Design the hand lever that latches a drone's folding arm open. Its pivot is an 8 mm pin, our datum; x runs out along the arm, y toward the arm's tube, z up.

Shut, the lever must pull on a fixed 8 mm pin at (-32, 0) with about 1 kN, and stay shut by itself. Two stop screws in the arm are set until the shut lever bends this pin, which spans 58 mm, by 0.1 mm: that makes the 1 kN. It should catch the arm when that is still 2° from home; the arm folds toward +y about an upright pin at (-66, 63). It opens 27°. Near the pivot it moves in a slot 20.4 mm high, where a 3.5 mm ball presses on its top at (-13, 1).

The tube's surface lies at y = 18, but from x = 14 to 64 a sleeve round it stands out to y = 12, tapering back to 15.5. At x = 178 a quarter-turn fastener with a 10 mm cup ties the lever to a seat at y = 17. A 5 x 2 mm magnet at (-44, -8.5) must face -x, toward a switch.

Gloved hands use it daily in fertiliser dust. Yearly need: 800.

A hook that passes dead centre gives both the pull and the self-holding. Its flat face crosses dead centre on the fixed pin 2° before the lever is shut, and its mouth gathers the arm from 2.5° off.

The neck between the fixed pin and the tube is 7.4 mm deep and 20 mm high. With 1 kN acting 7.8 mm off its middle, it sees about 49 MPa, which suits 7075. Outline, hook face and pivot hole are milled in one set-up, because their positions set the dead centre; the stop screws then set the pull.

The handle reaches about 205 mm from the pivot, for leverage. It is 6 mm thick beside the tube, and 36 to 46 mm wide where the glove grips. Its inner face passes the sleeve about 1 mm clear, and beyond it lies at y = 17, on the fastener's seat, with a 10 mm hole for the cup. A small cone in the top takes the ball, and a blind hole in the hook's nose the magnet.

The part in FreeCAD (millimetres):

```python
"""Lever. The hook draws the arm home from 2.5 degrees off; its flat face passes its dead centre on the catch pin 2 degrees before the lever is shut. The origin lies on the tube's axis, and the pivot at (108, -43)."""

import math
import FreeCAD as App
import Part
from FreeCAD import Vector

SIDES = (1, -1)  # above, below
POINT = 0.3  # height of a 118 degree drill point, in diameters


def outline(corners):
    """A face through corners (x, y) or (x, y, radius)."""
    points = [Vector(c[0], c[1], 0) for c in corners]
    bends = []
    for i, (x, y, *radius) in enumerate(corners):
        p = points[i]
        if radius and radius[0]:
            r = radius[0]
            u = (points[i - 1] - p).normalize()
            v = (points[(i + 1) % len(points)] - p).normalize()
            half = u.getAngle(v) / 2
            reach = r / math.tan(half)
            middle = p + (u + v).normalize() * (r / math.sin(half) - r)
            bends.append((p + u * reach, middle, p + v * reach))
        else:
            bends.append((p,))
    edges = []
    for bend, following in zip(bends, bends[1:] + bends[:1]):
        if len(bend) == 3:
            edges.append(Part.Arc(*bend).toShape())
        edges.append(Part.LineSegment(bend[-1], following[0]).toShape())
    return Part.Face(Part.Wire(edges))


def both_sides(half):
    """An outline from its half on the +y side."""
    return [*half, *((x, -y, *r) for x, y, *r in reversed(half) if y)]


LEVER_PIN, CATCH_PIN, DETENT = (108, -43), (76, -43), (95, -42)
LEVER_PIN_D = 8
CATCH_D = 8
LUG_Y = -52
LEVER_NOSE_H = 20
DIMPLE_D = 3.1
LEVER_BORE = LEVER_PIN_D + 0.03
CLAW_BACK, CLAW_TOP, CLAW_R, CLAW_TIP = 64, -31.5, 10, -56  # the lever's hook
LOCK_MAGNET, LOCK_MAGNET_AT = (5, 2), (CLAW_BACK, -51.5, 0)  # in the hook's nose, 5 mm from the lock sensor, where it gives 16 mT
KNOB_X = 286
HANDLE_Y = (-26, -32)
LOCK_CUP_D = 10
LEVER_EDGE = [(50, LEVER_NOSE_H / 2), (127, LEVER_NOSE_H / 2, 5.5), (127, 30, 3), (150, 30, 20), (170, 23, 20), (300, 18, 8), (316, 11)]  # seen from the side

face, throat, past = CATCH_PIN[0] - CATCH_D / 2, CATCH_PIN[1] + CATCH_D / 2 + 0.05, math.tan(math.radians(2))
hook = [(100, LUG_Y + 1, 9), (88, -50, 4), (82, throat, 3.2), (face - 4 * past, throat, 3.2), (face + 3 * past, -46), (face - 0.8, CLAW_TIP, 1), (CLAW_BACK, CLAW_TIP, 1.5),
        (CLAW_BACK, CLAW_TOP, CLAW_R), (82, CLAW_TOP, 10), (93, -36.5, 7), (106, -35, 20)]
inner, outer = HANDLE_Y
handle = [(122, -35, 8), (130, -31.5, 8), (176, -28.5, 30), (190, inner, 30), (298, inner, 14), (314, -35, 1.5), (311, -39, 1.5), (297, outer, 10), (190, outer, 60), (146, -37.5, 30), (116, LUG_Y + 1, 12)]

plan = outline(hook + handle)
plan.translate(Vector(0, 0, -40))
side = outline(both_sides(LEVER_EDGE))
side.rotate(Vector(0, 0, 0), Vector(1, 0, 0), 90)
lever = plan.extrude(Vector(0, 0, 80)).common(side.extrude(Vector(0, -60, 0)))

lever = lever.cut(Part.makeCylinder(LOCK_CUP_D / 2, inner - outer, Vector(KNOB_X, outer, 0), Vector(0, 1, 0)))

lever = lever.cut(Part.makeCylinder(LEVER_BORE / 2, LEVER_NOSE_H, Vector(*LEVER_PIN, -LEVER_NOSE_H / 2)))
for s in SIDES:
    lever = lever.cut(Part.makeCone(LEVER_BORE / 2 + 0.3, LEVER_BORE / 2, 0.3, Vector(*LEVER_PIN, s * LEVER_NOSE_H / 2), Vector(0, 0, -s)))

lever = lever.cut(Part.makeCone(0, DIMPLE_D / 2, DIMPLE_D / 2, Vector(*DETENT, LEVER_NOSE_H / 2 - DIMPLE_D / 2)))  # for the ball catch

magnet_d, magnet_depth = LOCK_MAGNET[0] + 0.1, LOCK_MAGNET[1] + 1
magnet_start = Vector(*LOCK_MAGNET_AT) - Vector(1, 0, 0)
lever = lever.cut(Part.makeCylinder(magnet_d / 2, magnet_depth, magnet_start, Vector(1, 0, 0)))
lever = lever.cut(Part.makeCone(magnet_d / 2, 0, POINT * magnet_d, magnet_start + Vector(magnet_depth, 0, 0), Vector(1, 0, 0)))

result = lever.removeSplitter()
Part.show(result)
```
